- Front wall and both sides of the connector box behind a robot's base.
- Datum: the base's foot face and its centreline.
- It is screwed to a flat wall, over a 1.5 mm gasket, by four M8 at ±96 mm and heights of 84 and 195 mm.
- Through the front wall: an M63 cable gland at centre, 120 mm high, and an earth stud with a 17 mm hexagon at 110 mm to the right, 140 mm high.
- A circuit board on six M3 standoffs: 0 and ±95 mm across, 217 and 297 mm high.
- A second sheet closes top, sloping rear and floor.
- Each side needs an opening with a sealed cover, held by seven M5.
- The base's foot is 30 mm high below it; swinging parts pass from 390 mm up.
- IP65. 400 a year.

Bending the front wall and both sides from one sheet leaves no seam at the corners next to the gland. The sheet is 3 mm DC01, laser cut, with two bends of 3 mm inside radius. It is powder coated after welding, with the gland, standoff and screw seats left bare for earthing.

The frame is 300 mm wide and stands from 45 to 330 mm, clear of the foot below and the swinging parts above. Its sides reach about 148 mm back at the top and 236 mm at the bottom, so the rear slopes and connectors there face slightly upward.

A rim of at least 24 mm stays round each side opening for the cover's gasket. Seven 8 mm holes in it take blind nuts, whose closed ends keep water that creeps along the threads out of the box. The earth stud passes through a 27 mm hole, wide enough for its hexagon to seat on the base itself.

The part in build123d (millimetres):

```python
"""Box frame."""

import math
from typing import NamedTuple
from build123d import *

PITCH = {3: 0.5, 4: 0.7, 5: 0.8, 6: 1, 8: 1.25, 10: 1.5, 12: 1.75, 14: 1, 16: 2, 18: 1.5, 24: 2}
CLEAR = {3: 3.4, 4: 4.5, 5: 5.5, 6: 6.6, 8: 9, 10: 11, 12: 13.5, 16: 17.5, 24: 26}
TOWER_BACK = -350
CABLE_IN = 120  # height at which the harness enters the base
BOX_HALF, BOX_BOTTOM, BOX_TOP, BOX_SHEET = 150, 45, 330, 3
BOX_DEEP_BELOW, BOX_DEEP_ABOVE, BOX_RIM = 240, 150, 24
GASKET_THICK = 1.5
BOARD_LONG = 200
BOARD_WIDE = 90
BOARD_UP = 257
BOARD_INSET = 5
ENTRY = 63
CLINCH = {4: 6.4, 5: 8}  # holes for blind self-clinching nuts


def side(right=0, x=0, z=0):
    """A plane that looks to the robot's right: its u is x and its v is z."""
    return Plane((x, -right, z), x_dir=(1, 0, 0), z_dir=(0, -1, 0))


def behind(plane, offset=0):
    """The plane at that offset, looking the other way."""
    return Plane(plane.offset(offset).origin, x_dir=plane.x_dir, z_dir=-plane.z_dir)


def at(plane, u, v, w=0):
    return Plane(plane.from_local_coords((u, v, w)), x_dir=plane.x_dir, z_dir=plane.z_dir)


def outline(shape, grow=0.0):
    """A sketch: a circle of that radius, or a polygon of corners (u, v) and rounded corners (u, v, radius), grown all round."""
    if not isinstance(shape, list):
        return Face(Wire.make_circle(shape + grow))
    points = [Vector(c[0], c[1]) for c in shape]
    hand = math.copysign(1, sum(points[k - 1].cross(p).Z for k, p in enumerate(points)))
    bends = []
    for k, p in enumerate(points):
        a, b = (points[k - 1] - p).normalized(), (points[(k + 1) % len(points)] - p).normalized()
        half, middle, convex = math.acos(a.dot(b)) / 2, (a + b).normalized(), hand * math.copysign(1, b.cross(a).Z)
        p = p - middle * (convex * grow / math.sin(half))
        r = shape[k][2] + convex * grow if len(shape[k]) > 2 and shape[k][2] else 0
        bends.append([p + a * (r / math.tan(half)), p + middle * (r / math.sin(half) - r), p + b * (r / math.tan(half))] if r > 0 else [p])
    edges = []
    for k, bend in enumerate(bends):
        if (bends[k - 1][-1] - bend[0]).length > 1e-6:
            edges.append(Edge.make_line(bends[k - 1][-1], bend[0]))
        if len(bend) > 1:
            edges.append(Edge.make_three_point_arc(*bend))
    return Face(Wire(edges))


def pad(plane, shape, start, end, mode=Mode.ADD):
    return extrude(plane.offset(start) * outline(shape), amount=end - start, dir=plane.z_dir, mode=mode)


def pocket(plane, shape, start, end):
    return pad(plane, shape, start, end, Mode.SUBTRACT)


def spin(profile, plane=Plane.XY, mode=Mode.ADD):
    """Revolves corners (radius, height) about the plane's normal."""
    through = Plane(plane.origin, x_dir=plane.x_dir, z_dir=-plane.y_dir)
    return revolve(through * outline(list(profile)), Axis(plane.origin, plane.z_dir), mode=mode)


class Holes(NamedTuple):
    """A pattern of holes in a face whose normal points out of the metal."""
    face: Plane
    spots: list
    d: float
    depth: float
    kind: str = "drilled"  # or reamed, tapped (blind), tapped through, flat
    sink: tuple = None  # a counterbore's diameter and depth
    fine: float = None  # a fine thread's pitch

    @property
    def pitch(self):
        return self.fine or PITCH[self.d]

    @property
    def core(self):
        return round(self.d - self.pitch, 1) if "tapped" in self.kind else self.d

    @property
    def drilled(self):
        return self.depth + 2.5 * self.pitch if self.kind == "tapped" else self.depth

    def seats(self, frame, lift=0):
        """Where the heads of its screws bear."""
        return [frame * self.face.location * Pos(u, v, lift - (self.sink[1] if self.sink else 0)) for u, v in self.spots]


def drill(*patterns):
    for h in patterns:
        profile = [(0, 0), (h.sink[0] / 2, 0), (h.sink[0] / 2, -h.sink[1]), (h.d / 2, -h.sink[1])] if h.sink else [(0, 0), (h.d / 2, 0)]
        profile += [(h.d / 2, -h.depth)]
        if h.kind == "tapped":
            profile += [(h.core / 2, -h.depth), (h.core / 2, -h.drilled), (0, -h.drilled - h.core / 2 / math.tan(math.radians(59)))]
        else:
            profile += [(0, -h.depth)]
        hole = spin(profile, mode=Mode.PRIVATE).solid()
        add([hole.moved(at(h.face, u, v).location) for u, v in h.spots], mode=Mode.SUBTRACT)


TOWER_FACE = Plane((TOWER_BACK, 0, 0), x_dir=(0, -1, 0), z_dir=(-1, 0, 0))
BOX_SPOTS = [(u, v) for u in (-96, 96) for v in (84, 195)]
BOND_SPOT = [(110, 140)]


def strip(points, thickness, radius):
    """The section of a bent sheet, from the corners of its outside; it bends to the left."""
    normals = [Vector(a[1] - b[1], b[0] - a[0]).normalized() for a, b in zip(points, points[1:])]
    shifts = [normals[0], *((a + b) / (1 + a.dot(b)) for a, b in zip(normals, normals[1:])), normals[-1]]
    bent = [0 < k < len(points) - 1 for k in range(len(points))]
    return [(*p, (radius + thickness) * b) for p, b in zip(points, bent)] + [(p[0] + s.X * thickness, p[1] + s.Y * thickness, radius * b) for p, s, b in zip(points, shifts, bent)][::-1]


BOX_FRONT = TOWER_BACK - GASKET_THICK
BOX_PATH = [(BOX_FRONT - BOX_SHEET, BOX_TOP), (TOWER_BACK - BOX_DEEP_ABOVE, BOX_TOP), (TOWER_BACK - BOX_DEEP_BELOW, BOX_BOTTOM), (BOX_FRONT - BOX_SHEET, BOX_BOTTOM)]
BOX_SIDE = [(BOX_FRONT - 2 * BOX_SHEET, BOX_TOP), (*BOX_PATH[1], 2 * BOX_SHEET), (*BOX_PATH[2], 2 * BOX_SHEET), (BOX_FRONT - 2 * BOX_SHEET, BOX_BOTTOM)]
BOX_WALL = TOWER_FACE.offset(GASKET_THICK)
ENTRY_HOLE = Holes(BOX_WALL.offset(BOX_SHEET), [(0, CABLE_IN)], ENTRY + 0.5, BOX_SHEET)
BOARD_SPOTS = [(u * (BOARD_LONG / 2 - BOARD_INSET), v * (BOARD_WIDE / 2 - BOARD_INSET)) for u in (-1, 0, 1) for v in (-1, 1)]


def box_inset(by, radius=0):
    points = outline([c[:2] for c in BOX_SIDE], -by).vertices()
    return [(p.X, p.Y, radius) for p in (points.sort_by_distance((c[0], c[1], 0))[0] for c in BOX_SIDE)]


SIDE_WINDOW = box_inset(BOX_RIM, 10)
_rim = [c[:2] for c in box_inset(BOX_RIM / 2 + 1)]
COVER_SPOTS = [*_rim, *[((_rim[a][0] + _rim[b][0]) / 2, (_rim[a][1] + _rim[b][1]) / 2) for a, b in ((1, 2), (2, 3), (3, 0))]]
COVER_NUT_HOLES = [Holes(side(BOX_HALF), COVER_SPOTS, CLINCH[5], BOX_SHEET), Holes(behind(side(-BOX_HALF)), [(u, -v) for u, v in COVER_SPOTS], CLINCH[5], BOX_SHEET)]
STANDOFF_HOLES = Holes(at(BOX_WALL, 0, BOARD_UP, BOX_SHEET), BOARD_SPOTS, 4.2, BOX_SHEET)
BOND_HOLE = Holes(BOX_WALL.offset(BOX_SHEET), BOND_SPOT, 27, BOX_SHEET)  # round the base's earth stud

root = BOX_SIDE[0][0]
with BuildPart() as frame:
    pad(Plane.XY, strip([(root - 1, -BOX_HALF), (BOX_FRONT, -BOX_HALF), (BOX_FRONT, BOX_HALF), (root - 1, BOX_HALF)], BOX_SHEET, BOX_SHEET), BOX_BOTTOM, BOX_TOP)
    for start in (BOX_HALF - BOX_SHEET, -BOX_HALF):
        pad(side(start), BOX_SIDE, 0, BOX_SHEET)
    pocket(side(), SIDE_WINDOW, -BOX_HALF, BOX_HALF)
    drill(Holes(BOX_WALL.offset(BOX_SHEET), BOX_SPOTS, CLEAR[8], BOX_SHEET), STANDOFF_HOLES, ENTRY_HOLE, BOND_HOLE, *COVER_NUT_HOLES)

result = frame.part
```
